Frame of a powered prosthetic thumb. Datum: its pivot axis; s runs toward the thumb's tip, h across it.

- Pivot: 3 mm pin in two flanged bushes, 3 × 4.5 × 3, between cheeks 13.3 mm apart.
- Gearmotor 12 × 10 × 29.5 at h = 3, output face at s = 42.5. Six leads leave its tail for the wet root.
- Pushrod 5 mm at h = −7, in a 5 × 7 × 5 bush with a 5 × 1 O-ring. Its end flange, 8.6 mm with flats 5.1 apart, must not turn.
- Crank between the cheeks, worked by the rod through a 12 mm link: eye 4.8 mm across, 8 mm from the pivot, swinging from (s, h) = (−4, −6.9) through (0, −8) to (4, −6.9).
- End plate at s = 42.5, centred by a 9 mm rim 1 mm long; 2 mm screws at (±5.2, −11.1) and (±5.75, −4).
- Outer shell: slides on over the motor; bore 16.2 wide, h = −13.6 to 11.1, sealed by a 1.5 mm O-ring; 1.7 mm side screws at s = 22, h = −9.8.
- The rod can push the plate off with 500 N.
- IP67; 500 a year.

So many seats in one small body suit a nylon powder print, with the precise ones cut afterwards and the sealed walls lacquered.

A collar from s = 18.5 to 28.5 fills the shell's bore with 0.1 mm play. Its groove, 2 mm wide and 1.05 mm deep, squeezes the O-ring by 23%. Beside the motor only 0.8 mm of wall remains under that groove. Behind the collar the motor lies open on its bed.

All rod bores step down from the plate's end, so one milling set-up lines up plate rim, bush and O-ring. A 5.4 mm slot keeps the rod's flats from turning.

The plate's screws surround the rod because they take its push: 500 × 4.1 / 7.1 / 2 = 144 N on each at h = −4, and 106 N on each at h = −11.1. Their holes are 6.4 mm deep.

The leads leave through a 3.6 mm bore 7 mm long, room for potting and a grommet. A 6 mm slot leads them on between the pivot bushes.

CAD program (CadQuery, mm):

```python
"""Thumb housing. Origin on the pivot axis, which is y; x = -s, so the thumb's tip lies toward -x, and z = h."""

import math
import cadquery as cq

BOTH = (1, -1)
FAR = 60  # reaches past any piece of the hand
PILOT = 1.6
SMALL_PILOT = 1.4
KNUCKLE_R = 9.5
KNUCKLE_HALF = 6.2
RUN, TIGHT = 0.03, 0.05  # the play of a running pin, and the grip on a pressed one; nylon closes in by 0.02 behind the reamer
FINGER_BUSH = (3, 4.5, 3, 7.5, 0.75)
BUSH_SUNK = 0.5
HUB_R = 5
MODULE = 0.5
GEAR_TEETH = 20
ROD_Z = -7
MOTOR_Z = ROD_Z + MODULE * GEAR_TEETH
MOTOR_W = 12
MOTOR_H = 10
MOTOR_L = 29.5
DRIVE_REAR = -42.5
PLATE_HALF = 7.2
PLATE_WAIST = 7.8
PLATE_LOW = -13
PLATE_SCREWS = [(s * y, z) for y, z in ((5.2, -11.1), (5.75, -4)) for s in BOTH]  # on both sides of the rod, whose push they take
SCREW_BUSH_D = 9
SCREW_BUSH_PILOT = 1
COLLAR, COLLAR_HALF, COLLAR_LOW, COLLAR_R = (-28.5, -18.5), 8, -13.5, 4
THUMB_COLLAR_TOP = 11
COLLAR_SEAL_X = -26.2
COLLAR_GROOVE_W = 2
COLLAR_GLAND = 1.15
COLLAR_PLAY = 0.1
GROOVE_W = 1.3
GLAND = 0.8
ROD_BUSH_D, ROD_BUSH = 7, (-27, -22)  # it guides the rod, and closes the bored gland of the rod's O-ring
THUMB_SCREW = (-22, -9.8, 9.6)
ROD_D = 5
ROD_FLANGE_D = 8.6
CABLE_BORE = 3.6
PLUG_X = DRIVE_REAR + MOTOR_L + 0.4
PLUG_L = 5
GROMMET_L = 2


def across(x):
    """A workplane in y and z."""
    return cq.Workplane("YZ", origin=(x, 0, 0))


def along(y):
    """A workplane in x and z; its normal is -y."""
    return cq.Workplane("XZ", origin=(0, y, 0))


def outline(work, *corners):
    """A polygon; a third number rounds that corner."""
    ends = []
    for before, here, after in zip(corners[-1:] + corners[:-1], corners, corners[1:] + corners[:1]):
        at, radius = cq.Vector(*here[:2]), here[2] if len(here) > 2 else 0
        if not radius:
            ends.append((at,))
            continue
        back = (cq.Vector(*before[:2]) - at).normalized()
        on = (cq.Vector(*after[:2]) - at).normalized()
        half = back.getAngle(on) / 2
        reach = radius / math.tan(half)
        middle = at + (back + on).normalized() * (radius * (1 / math.sin(half) - 1))
        ends.append((at + back * reach, middle, at + on * reach))
    work = work.moveTo(ends[0][-1].x, ends[0][-1].y)
    for end in ends[1:] + ends[:1]:
        work = work.lineTo(end[0].x, end[0].y)
        if len(end) == 3:
            work = work.threePointArc(end[1], end[2])
    return work.close()


def oblong(work, half, low, high, radius):
    return outline(work, (-half, low, radius), (half, low, radius), (half, high, radius), (-half, high, radius))


def collar(start, end, grow=0):
    work = oblong(across(start), COLLAR_HALF + grow, COLLAR_LOW - grow, THUMB_COLLAR_TOP + grow, COLLAR_R + grow)
    return work.extrude(end - start)


ROD_BORES = [(ROD_D + 0.3, -10.5), (ROD_D + 2 * GLAND, ROD_BUSH[1] + GROOVE_W), (ROD_BUSH_D, ROD_BUSH[1]), (ROD_BUSH_D + 0.4, ROD_BUSH[0]), (SCREW_BUSH_D, DRIVE_REAR + SCREW_BUSH_PILOT + 0.2)]  # diameter, to x

nose, motor_half, motor_low, motor_high = -10.5, MOTOR_W / 2 + 0.15, MOTOR_Z - MOTOR_H / 2 - 0.15, MOTOR_Z + MOTOR_H / 2 + 0.15

knuckle = (
    outline(across(0), (-KNUCKLE_HALF, 0), (KNUCKLE_HALF, 0), (KNUCKLE_HALF, KNUCKLE_R, 1.6), (-KNUCKLE_HALF, KNUCKLE_R, 1.6))
    .revolve(110, (0, 0, 0), (1, 0, 0))
    .union(
        outline(across(nose), (-KNUCKLE_HALF, -2.4), (KNUCKLE_HALF, -2.4), (KNUCKLE_HALF, KNUCKLE_R, 1.6), (-KNUCKLE_HALF, KNUCKLE_R, 1.6))
        .extrude(-nose)
    )
    .union(along(0).circle(HUB_R).extrude(KNUCKLE_HALF, both=True))
)

# collar, with the groove of its seal
groove = (COLLAR_SEAL_X - COLLAR_GROOVE_W / 2, COLLAR_SEAL_X + COLLAR_GROOVE_W / 2)
housing = (
    collar(COLLAR[0], groove[0]).faces("<X").edges().chamfer(0.3)
    .union(collar(*groove, grow=COLLAR_PLAY - COLLAR_GLAND))
    .union(collar(groove[1], COLLAR[1]))
)

# the housing behind its collar
plate_half = [(PLATE_HALF, PLATE_LOW, 2.1), (PLATE_WAIST, -6, 6), (PLATE_WAIST, motor_low)]
housing = housing.union(
    outline(across(DRIVE_REAR), *plate_half, *((-y, *rest) for y, *rest in reversed(plate_half)))
    .extrude(COLLAR[0] + 0.5 - DRIVE_REAR)
)

sections = [
    outline(across(x), (-7.6, -3.3), (7.6, -3.3), (7.6, high, r), (-7.6, high, r)).val()
    for x, high, r in ((COLLAR[1], THUMB_COLLAR_TOP - 0.5, 3.6), (nose, 9.7, 2))
]
housing = (
    housing.union(cq.Solid.makeLoft(sections))
    .union(across(COLLAR[1]).center(0, -1).rect(18, 14).extrude(1.2))  # shoulder
    .union(
        outline(along(-COLLAR_HALF), (COLLAR[1], -3), (-12.6, -3), (-13.2, -11.5, 1.5), (COLLAR[1], -11.5))
        .extrude(-2 * COLLAR_HALF)
    )  # guards beside the rod
    .union(knuckle)
    .cut(across(COLLAR[1] - 1).center(0, (-FAR - 3.3) / 2).rect(7, FAR - 3.3).extrude(nose - COLLAR[1] + 1))
    .cut(
        outline(across(DRIVE_REAR), (-motor_half, motor_low), (motor_half, motor_low), (motor_half, motor_high, 1.5), (-motor_half, motor_high, 1.5))
        .extrude(MOTOR_L + 0.4)
    )
)

for d, end in ROD_BORES:
    housing = housing.cut(across(DRIVE_REAR).center(0, ROD_Z).circle(d / 2).extrude(end - DRIVE_REAR))

# The slot that keeps a pushrod from turning, open toward the motor.
housing = housing.cut(
    oblong(across(DRIVE_REAR), ROD_D / 2 + 0.2, ROD_Z - ROD_FLANGE_D / 2 - 0.4, 0, 1.55)
    .extrude(ROD_BUSH[0] - DRIVE_REAR)
)
housing = housing.cut(across(DRIVE_REAR).pushPoints(PLATE_SCREWS).circle(PILOT / 2).extrude(6.4))

# Seats for two flanged bushes on the y axis
housing = housing.cut(along(0).circle((FINGER_BUSH[1] + RUN - TIGHT) / 2).extrude(FAR, both=True))
for s in BOTH:
    housing = housing.cut(along(s * (KNUCKLE_HALF - BUSH_SUNK)).circle((FINGER_BUSH[3] + 0.3) / 2).extrude(-s * FAR))

mouth = PLUG_X + PLUG_L + GROMMET_L
housing = housing.cut(
    outline(along(-3), (mouth, 0), (-4, -1), (-4, -8), (12, -8), (12, 12), (-2, 12), (-2, 8.2), (mouth, 7.5, 1.5))
    .extrude(-6)
)  # room for the leads
housing = housing.cut(across(PLUG_X).center(0, MOTOR_Z).circle(CABLE_BORE / 2).extrude(mouth - PLUG_X))
for s in BOTH:
    housing = housing.cut(
        along(s * 4.1).center(THUMB_SCREW[0], THUMB_SCREW[1]).circle(SMALL_PILOT / 2).extrude(-s * FAR)
    )

result = housing
```
